A 6U rack unit, 432 mm wide, is bolted to the front posts of an EIA-310 rack by four of these, two on each side, one above the other.

Take the case's front corner, at the middle of a 3U height, as datum. The post's M6 holes lie 16.55 mm outside the case's side, at ±28.575 and ±44.45 mm in height. The standard panel ends 25.3 mm outside the case. Ears above and below follow at a pitch of 133.35 mm. M4 threads sit in the case's side 22 mm behind the front, at heights 0 and ±40. A front bezel has latches 14 mm wide at heights ±42, just inside the corner.

Each ear carries about 120 N downward; rails take the rest. Make 8,000 a year.

At 8,000 a year a compound die pays for the blank, and one bend makes the angle. I use 2 mm mild steel, tumbled because hands meet it, then powder-coated.

The height is 131.55 mm, 1.8 less than the pitch, so two ears never touch. The front flange runs out to the standard 25.3 mm, and the leg runs back 40 mm along the case.

Post holes vary, so the four openings are slots, 10 x 6.6 mm, and an M6 screw can shift 2 mm either way. All holes are symmetrical about the middle: one ear, turned over, fits left and right.

Two notches 22 mm high leave the corner open beside the latches. That leaves 87.5 mm of bend, 175 mm² of steel, which 120 N loads to less than 1 MPa.

The model, in FreeCAD:

```python
"""UPS ear."""

import FreeCAD as App
import Part
from FreeCAD import Vector

UNC6 = 3.5  # a 6-32 thread, not used on this ear
CLEAR = {3: 3.4, UNC6: 3.8, 4: 4.5, 5: 5.5}
HALF = 216
U, PANEL_W, RACK_HOLES, U_GAP = 44.45, 482.6, 465.1, 1.8
EAR_T, EAR_LEG, EAR_SLOT = 2, 40, (10, 6.6)
EAR_SLOTS = {3: (28.575, 44.45), 2: (6.35, 38.1)}
EAR_HOLES = {3: (-40, 0, 40), 2: (-18, 18)}
EAR_HOLE_Y = 22
LATCHES = {3: (-42, 42), 2: (0,)}

units = 3

z, reach = (units * U - U_GAP) / 2, PANEL_W / 2 - HALF

# bent sheet
r_out, r_in = 2 * EAR_T, EAR_T
bend = Vector(r_out, -r_out, 0)
diagonal = Vector(-1, 1, 0).normalize()

p1 = Vector(reach, 0, 0)
p2 = Vector(r_out, 0, 0)
p3 = Vector(0, -r_out, 0)
p4 = Vector(0, -EAR_LEG, 0)
p5 = Vector(EAR_T, -EAR_LEG, 0)
p6 = Vector(EAR_T, -r_out, 0)
p7 = Vector(r_out, -EAR_T, 0)
p8 = Vector(reach, -EAR_T, 0)

profile = Part.Wire([
    Part.LineSegment(p1, p2).toShape(),
    Part.Arc(p2, bend + diagonal * r_out, p3).toShape(),
    Part.LineSegment(p3, p4).toShape(),
    Part.LineSegment(p4, p5).toShape(),
    Part.LineSegment(p5, p6).toShape(),
    Part.Arc(p6, bend + diagonal * r_in, p7).toShape(),
    Part.LineSegment(p7, p8).toShape(),
    Part.LineSegment(p8, p1).toShape(),
])
part = Part.Face(profile).extrude(Vector(0, 0, 2 * z)).translated(Vector(0, 0, -z))

# rack slots
r = EAR_SLOT[1] / 2
h = EAR_SLOT[0] / 2 - r
a, b, c, d = Vector(-h, 0, -r), Vector(h, 0, -r), Vector(h, 0, r), Vector(-h, 0, r)
outline = Part.Wire([
    Part.LineSegment(a, b).toShape(),
    Part.Arc(b, Vector(h + r, 0, 0), c).toShape(),
    Part.LineSegment(c, d).toShape(),
    Part.Arc(d, Vector(-h - r, 0, 0), a).toShape(),
])
slot = Part.Face(outline).extrude(Vector(0, -EAR_T, 0))
slots = [
    slot.translated(Vector(RACK_HOLES / 2 - HALF, 0, s * k))
    for k in EAR_SLOTS[units]
    for s in (-1, 1)
]

# screw holes in the leg
holes = [
    Part.makeCylinder(CLEAR[4] / 2, EAR_T, Vector(0, -EAR_HOLE_Y, k), Vector(1, 0, 0))
    for k in EAR_HOLES[units]
]

# latch windows through the bend
width, height = 10.6, 44 / len(LATCHES[units])
windows = [
    Part.makeBox(width, 8, height, Vector(-width / 2, -8, k - height / 2))
    for k in LATCHES[units]
]

result = part.cut(slots).cut(holes).cut(windows)
Part.show(result)
```
